- Covers a small radio housing that rides beside a drone's arm.
- Datum: the housing's rim at the end nearest the aircraft, on the side toward the arm.
- The open top is 90 mm along the arm and 15 mm across, measured over its walls.
- Two bridges under the lid have pilot holes for 2.9 mm screws, 16 and 66 mm along, 7.5 mm across.
- A ring round the arm comes within 1.4 mm of the datum side at rim height. The other three sides are free.
- A modem inside transmits through the lid, so it must not screen radio.
- Rain falls on it; no load beyond propeller wash.
- 100 a year.

Radio has to pass, which rules out metal. A hundred small plates don't pay for a mould, so it is sintered PA12, 1.6 mm thick.

Water should drip clear of the joint. The lid therefore overhangs the rim by 1 mm at both ends and on the outer side. On the arm's side it ends flush, because the ring leaves only 1.4 mm. That makes it 92 × 16 mm, with 2 mm corners.

Two 3.4 mm holes take the 2.9 mm screws with some play for printing tolerance. They sit on the housing's centre line, so the lid is pulled down evenly across its width.

The part in FreeCAD (millimetres):

```python
"""Radio lid. x runs outward along the arm from the aircraft's centre line, y = 0 is the arm's axis, z = 0 the housing's rim.
The brief's datum lies at (122, -16, 0); across the housing runs toward -y."""

import FreeCAD as App
import Part
from FreeCAD import Vector

WALL = 1.6  # printed covers
M3_CLEAR = 3.4
RADIO_X = (122, 212)
RADIO_Y = (-31, -16)
RADIO_SCREWS = (138, 188)


lid = Part.makeBox(
    RADIO_X[1] - RADIO_X[0] + 2,
    RADIO_Y[1] - RADIO_Y[0] + 1,
    WALL,
    Vector(RADIO_X[0] - 1, RADIO_Y[0] - 1, 0),
)
lid = lid.makeFillet(2, [e for e in lid.Edges if e.BoundBox.ZLength > WALL / 2])
for x in RADIO_SCREWS:
    lid = lid.cut(Part.makeCylinder(M3_CLEAR / 2, WALL + 2, Vector(x, sum(RADIO_Y) / 2, -1)))

result = lid
Part.show(result)
```
